- Fixed contact face of a 4 A breaker pole that must also break 6 kA.
- Sits on a flat copper strip, 10 mm wide. The contact plane is 0.8 mm in front of the strip's face.
- Moving contact: a silver-plated copper nose, R3 in side view and 1.5 mm thick, wandering up to 0.2 mm to each side. It presses with 2.1 N, at the middle of the tip, and slides slightly as it closes.
- The moving contact can follow about 1.1 mm of wear.
- It must not weld to the nose at closing, and must take a metal joint to the strip.
- 2,000,000 a year, so precious metal counts.

With only 2.1 N behind it, the face needs silver for low resistance, and something in the silver that resists welding. Silver-nickel gives both and can be brazed to copper.

The tip is a plain pad, 4 x 4 mm and 0.8 mm thick. The nose with its wander covers 1.9 mm, so about 1 mm stays free on each side, and the 4 mm height takes the slide. Covering the strip's full 10 mm would use two and a half times the silver for a surface that the nose never touches. The thickness is less than the 1.1 mm that the moving contact can follow, so the whole pad can serve as wear stock.

Pressing and sintering makes the pad to shape, with no scrap of silver strip. The four corners have R0.5. Both faces are alike, so it can be fed either way up.

CAD program (FreeCAD, mm):

```python
"""Contact tip."""

import FreeCAD as App
import Part
from FreeCAD import Vector

TIP = 4
TIP_T = 0.8

tip = Part.makeBox(TIP, TIP, TIP_T, Vector(-TIP / 2, -TIP / 2, 0))
corners = [e for e in tip.Edges if e.BoundBox.ZLength > TIP_T / 2]
tip = tip.makeFillet(0.5, corners)

result = tip
Part.show(result)
```
